- A beam turns with a round faceplate. This part is one of its seats there, near the rim; 20 a year.
- Datum: the turning axis, with y along the beam and z across it.
- The beam's back plate, to which this part belongs, lies 80 from the faceplate.
- M24 bolts run through beam and seat into the faceplate at y 940, z ±90.
- A locating pin stands out of the faceplate at y 935, z 0. Its head is 20 thick and 31.5 long.
- Support rollers run under the faceplate's rim. Just ahead of its face their flanges reach in to a radius of 975.
- With the beam upright, the overhung load pulls each bolt with about 4.6 kN and reverses every half turn.

The seat must bring the bolts as far out as the rollers allow. Its outer edge follows a radius of 972, which leaves 3 to the flanges and still about 15 of steel outside the bolt holes. Inward it ends at y 880, and it is 260 long, so both bolts and the pin lie in one block.

The changing pull of 4.6 kN is small beside the preload of an M24, as long as the faces meet flat. A solid block 80 thick does this better than a box of thin plates. It is flame-cut from S355 with stock, welded to the beam, and only then faced to 80, so that all seats lie in one plane. In the same set-up its outer edge is milled to the radius of 972, the bolt holes are drilled through seat and back plate, and the pin's hole is reamed: left as cut and welded, the block can lie 2 or 3 out, which would use up the gap to the flanges, and is more than the 1 of room that an M24 has all round in its hole.

The bolt holes are 26. Position comes from the pin alone, in a reamed hole 20 wide and 32 deep.

The model, in OpenSCAD:

```openscad
// Short beam seat.

$fn = 96;

ROLLER_R = 70;
ROLLER_FLANGE_R = 95;
DOWEL_D = 20;
FACEPLATE_X = 3850;
FACEPLATE_D = 2000;
BEAM_X = 3420;
BEAM_D = 350;
BEAM_SIDE_BOLTS = [[940, -90], [940, 90]];  // [y, z]
BEAM_DOWELS = [[935, 0]];                   // [y, z]
BEAM_PIN_DEPTH = 32;

BEAM_SEAT_T = FACEPLATE_X - BEAM_X - BEAM_D;
BEAM_SEAT_Y = 880;
BEAM_SEAT_W = 260;
BEAM_BOLT_D = 26;

eps = 0.1;

// Cylinders along X, from x0 to x1.
module boss(diameter, x0, x1, places = [[0, 0]]) {
    for (p = places)
        translate([x0, p[0], p[1]])
            rotate([0, 90, 0])
                cylinder(d = diameter, h = x1 - x0);
}

// A machined bar by which the beam lies on the faceplate, inside the rollers' flanges.
module beam_seat() {
    difference() {
        intersection() {
            translate([-BEAM_SEAT_T / 2, BEAM_SEAT_Y, -BEAM_SEAT_W / 2])
                cube([BEAM_SEAT_T, FACEPLATE_D / 2 - BEAM_SEAT_Y, BEAM_SEAT_W]);
            boss(FACEPLATE_D - 2 * (ROLLER_FLANGE_R - ROLLER_R) - 6,
                 -BEAM_SEAT_T / 2 - eps, BEAM_SEAT_T / 2 + eps, $fn = 1440);
        }
        boss(BEAM_BOLT_D, -BEAM_SEAT_T / 2 - eps, BEAM_SEAT_T / 2 + eps, BEAM_SIDE_BOLTS);
    }
}

difference() {
    beam_seat();
    boss(DOWEL_D, BEAM_SEAT_T / 2 - BEAM_PIN_DEPTH, BEAM_SEAT_T / 2 + eps, BEAM_DOWELS);
}
```
